Inside a solar connector's cable gland, one ring holds the seal in place, closes it onto the cable and grips the jacket. Datum: the spigot's rear end.

- Spigot: bore Ø10.3, nose Ø12.1, with six equally spaced slots 1.7 mm wide and 1.5 mm deep.
- Seal: flange 2.5 mm long, its rear face 1.3 mm ahead of the datum, to be squeezed by 20 %. Its tube, Ø9.0 falling to Ø8.8, runs to 7.4 mm behind.
- Nut: at first contact its bore, threaded Tr14 × 1.5 (Ø12.5 inside), runs to 5.2 mm behind, then Ø11; a cone at 22° to the axis starts at Ø10.8, 8.1 mm behind, and narrows rearward. The nut then advances 4 mm, at up to 1.5 N·m.
- Jackets: Ø4.7 to 6.3.
- Cable pull: 310 N, shared with the contact.
- Must not turn with the nut. Outdoors, V-0, 2,000,000 a year.

The nut's cone must bend the ring a long way without breaking it, so the fingers are long and thin: twelve, each 7.8 mm long and 0.7 mm thick at the root. At full travel the cone moves their tips in by about 1.6 mm, a root strain of 1.5 × 0.7 × 1.6 / 7.8² = 2.8 %. In PA6 V0 that needs testing, cold as well. Injection moulding forms the fingers in one shot. The gaps are 0.8 mm at the root and widen toward the tips, so steel blades can draw out.

Pads at the tips open to Ø6.7 for the largest jacket and swing to about Ø3.9 if nothing is there, so they bite on Ø4.7 too. They sit just behind the seal's tube.

The pilot reaches 1.8 mm into the spigot, which takes 0.5 mm off the flange, or 20 %. Six keys, 1.5 mm wide, sit in the slots with 0.2 mm of play. Even the nut's whole 1.5 N·m puts only about 37 MPa on them.

The model, in CadQuery:

```python
"""Claw ring."""

import cadquery as cq

DRAFT = 1
NOSE_R = 6.05
KEYS = 6
KEY_W = 1.5
KEY_L = 1.5
CLAW_RING_R, CLAW_RING_L, PILOT_R, PILOT_L = 6.1, 1.2, 5.1, 1.8
CLAWS = 12
CLAW_L = 7.8
CLAW_GAP = 0.8
CLAW_ROOT, CLAW_TIP = (4.5, 5.2), (4.4, 5.12)  # inner and outer radius
PAD_R, PAD_L, PAD_RAMP = 3.3, 1.5, 0.2  # on each claw; the ramp lies flat on the jacket when the claw is bent

tip = -CLAW_RING_L - CLAW_L
pad = [(CLAW_TIP[0], tip + PAD_L), (PAD_R, tip + PAD_L - 0.1), (PAD_R + PAD_RAMP, tip)]
back = [(CLAW_TIP[1], tip), (CLAW_ROOT[1], -CLAW_RING_L)]

# Pilot, collar and the claws' wall, with rounded pads
section = (
    cq.Sketch()
    .polygon([
        (CLAW_ROOT[0], PILOT_L), *pad, *back, (CLAW_RING_R - 0.03, -CLAW_RING_L),
        (CLAW_RING_R, 0), (PILOT_R + 0.02, 0), (PILOT_R, PILOT_L), (CLAW_ROOT[0], PILOT_L),
    ])
    .vertices(cq.selectors.BoxSelector(
        (PAD_R - 0.1, tip - 0.1, -1), (CLAW_ROOT[1] + 0.1, -CLAW_RING_L + 0.1, 1)
    ))
    .fillet(0.25)
)
ring = cq.Workplane("XZ").placeSketch(section).revolve(360, (0, 0, 0), (0, 1, 0))

# Gaps between the claws
gaps = (
    cq.Workplane("YX", origin=(0, 0, -CLAW_RING_L))
    .polarArray(CLAW_TIP[0], 0, 360, CLAWS)
    .rect(4, CLAW_GAP)
    .extrude(CLAW_L + 0.1, taper=-0.6)
)
ring = ring.cut(gaps)

# Keys
keys = (
    cq.Workplane("XY")
    .polarArray(NOSE_R - 0.05 - 1.2 / 2, 0, 360, KEYS)
    .rect(1.2, KEY_W)
    .extrude(KEY_L, taper=DRAFT)
)
result = ring.union(keys)
```
